To choose a branch, a plate on each bogie moves four rollers 42 mm across the rail within 0.3 s. Datum: middle of its guide-side face at mid-stroke; x along the rail, y across, depth away from the guides.

- Runners, 20 x 30, at (±62, ±61), with M3 threads 3.5 deep at ±7.5, ±5.
- Rack, same face: pitch line x 74, screws (70, ±30), dowels (70, ±23.5). The 37.6 mm pinion at x 92 must lift out past the plate.
- Roller studs, M6, at (±47, ±97), on the far face. One roller may take 160 N sideways, 17 deep.
- Sensor flag, far face: M3 at (-70.5, ±25).
- Four fixed pillars at (±34, ±35) with 18 mm urethane buffers, which end the stroke.
- A fixed deck, 11 deep, spans x -66 to 68.

The unit has 4 kg left to its mass limit. 800 a year; no casting dies.

Fast strokes and a tight mass limit call for aluminium. Milled from 6061, the plate weighs about 0.52 kg; in steel it would be 1.5 kg, and the pair would use up 2 of the 4 kg left.

The deck leaves 11 mm, so the plate is 10 mm thick and clears it by 1 mm. Screw heads can't stand proud there: they lie in 5 mm deep counterbores, from which M3 x 8 screws reach 3 mm into the runners.

The window is 90 x 130 mm. Its ends meet the buffers exactly 21 mm either side of the middle, and its sides clear them by 2 mm. The plate is thus its own end stop, and most of the branch load goes into the pillars instead of the rack's teeth.

Two dowels place the rack and two more bear against the runners beside it, which keeps the mesh parallel to the travel. A 1.3 mm relief in the plate's edge lets the pinion lift out with 0.5 mm to spare while the plate is within 15 mm of mid-stroke. At either end stop, where the plate rests, the two overlap by 0.7 mm, and a drive that has failed can't move it off: there the pinion doesn't lift out, and the need is missed. The relief's half lengths must grow from 19 and 23 mm to 25 and 29 mm, which keeps the 0.5 mm over the whole stroke and leaves a 1.2 mm wall outside the rack's dowels. The M6 threads for the roller studs run through the full 10 mm.

The model, in build123d:

```python
"""Shift plate. Origin in the middle of the far face, z toward the runners: the brief's depth is 10 - z."""

from build123d import *

Z = Vector(0, 0, 1)
BASE = (Align.CENTER, Align.CENTER, Align.MIN)
PITCH = {2: 0.4, 3: 0.5, 4: 0.7, 5: 0.8, 6: 1, 8: 1.25}
CLEAR = {2: 2.2, 3: 3.4, 4: 4.5, 5: 5.5, 6: 6.6, 8: 9}
DOWEL_D = 3
DOWEL_TIGHT = 2.98
SLIDE_T = 10
SLIDE_HALF_L = 74
SLIDE_HALF_W = 107
SHIFT = 21  # each way from the middle: a branch roller passes 1 clear on either side of a guide 5 thick
SLIDE_BEVEL, SLIDE_SINK = (18, 3), 5
BRANCH_X = 47
BRANCH_Y = 97
RAIL_X = 62
RUNNER_Y = 61
RUNNER_W = 20
RUNNER_HOLE = (7.5, 5)
MODULE = 0.8
PINION_TEETH = 45
PINION_R = MODULE * PINION_TEETH / 2
PINION_X = 92
RACK_X = PINION_X - PINION_R
RACK_HOLE_X, RACK_HOLE_Y, RACK_DOWEL_Y = -4, 30, 23.5
PINION_RELIEF = (1.3, 19, 23)  # depth and half lengths: within 15 of mid-stroke the pinion passes the shift plate when its mount is lifted off the dowels
FLAG_HOLE = (-70.5, 25)
PILLAR_X = 34
PILLAR_Y = 35
BUFFER_D = 18


def pm(*values):
    """Each value with both signs."""
    return [sign * v for v in values for sign in (-1, 1)]


def grid(xs, ys, zs):
    """All points with these coordinates; each is a number or a list."""
    xs, ys, zs = (v if isinstance(v, (list, tuple)) else [v] for v in (xs, ys, zs))
    return [(x, y, z) for x in xs for y in ys for z in zs]


def mirrored(half):
    """The corners of one half, and back along the other side of the first axis."""
    return half + [(c[0], -c[1], *c[2:]) for c in reversed(half) if c[1]]


def outline(corners):
    """A face through corners (x, y) or (x, y, radius)."""
    points = [c[:2] for c in corners]
    if sum(a[0] * b[1] - b[0] * a[1] for a, b in zip(points, points[1:] + points[:1])) < 0:
        points.reverse()
    face = Face(Wire.make_polygon(points))
    for c in corners:
        if len(c) > 2:
            face = face.fillet_2d(c[2], [face.vertices().sort_by_distance((*c[:2], 0))[0]])
    return face


def holes(points, way, d, depth):
    with Locations(*(Plane(p, z_dir=way) for p in points)):
        Cylinder(d / 2, depth, align=BASE, mode=Mode.SUBTRACT)


def tapped(points, way, d, depth):
    """Blind threads, drilled three pitches deeper."""
    holes(points, way, d, depth)
    holes(points, way, d - PITCH[d], depth + 3 * PITCH[d])


def counterbored(points, way, d, depth, head_d, head_depth):
    holes(points, way, CLEAR[d], depth)
    holes(points, way, head_d, head_depth)


BRANCH_STUDS = grid(pm(BRANCH_X), pm(BRANCH_Y), 0)
RUNNER_SCREWS = [(x + dx, y + dy) for x in pm(RAIL_X) for y in pm(RUNNER_Y) for dx in pm(RUNNER_HOLE[0]) for dy in pm(RUNNER_HOLE[1])]
RACK_DOWELS = grid(RACK_HOLE_X, pm(RACK_DOWEL_Y), 0)
SLIDE_DOWELS = [(RACK_X + x, y, z) for x, y, z in RACK_DOWELS] + grid(RAIL_X - (RUNNER_W + DOWEL_D) / 2, pm(RUNNER_Y), 0)

relief, floor, mouth = PINION_RELIEF
with BuildPart() as part:
    with BuildSketch():
        add(outline(mirrored([(SLIDE_HALF_L - relief, floor, 6.5), (SLIDE_HALF_L, mouth), (SLIDE_HALF_L, SLIDE_HALF_W - SLIDE_BEVEL[1]),
                              (SLIDE_HALF_L - SLIDE_BEVEL[0], SLIDE_HALF_W), (-SLIDE_HALF_L, SLIDE_HALF_W, 3)])))
        RectangleRounded(2 * PILLAR_X + BUFFER_D + 4, 2 * (PILLAR_Y + SHIFT) + BUFFER_D, 8, mode=Mode.SUBTRACT)
    extrude(amount=SLIDE_T)
    holes(BRANCH_STUDS, Z, 6, SLIDE_T)
    holes(SLIDE_DOWELS, Z, DOWEL_TIGHT, SLIDE_T)
    counterbored([(x, y, 0) for x, y in RUNNER_SCREWS], Z, 3, SLIDE_T, 6, SLIDE_SINK)
    counterbored(grid(RACK_X + RACK_HOLE_X, pm(RACK_HOLE_Y), 0), Z, 3, SLIDE_T, 6, SLIDE_SINK)
    tapped(grid(FLAG_HOLE[0], pm(FLAG_HOLE[1]), 0), Z, 3, 6)

result = part.part
```
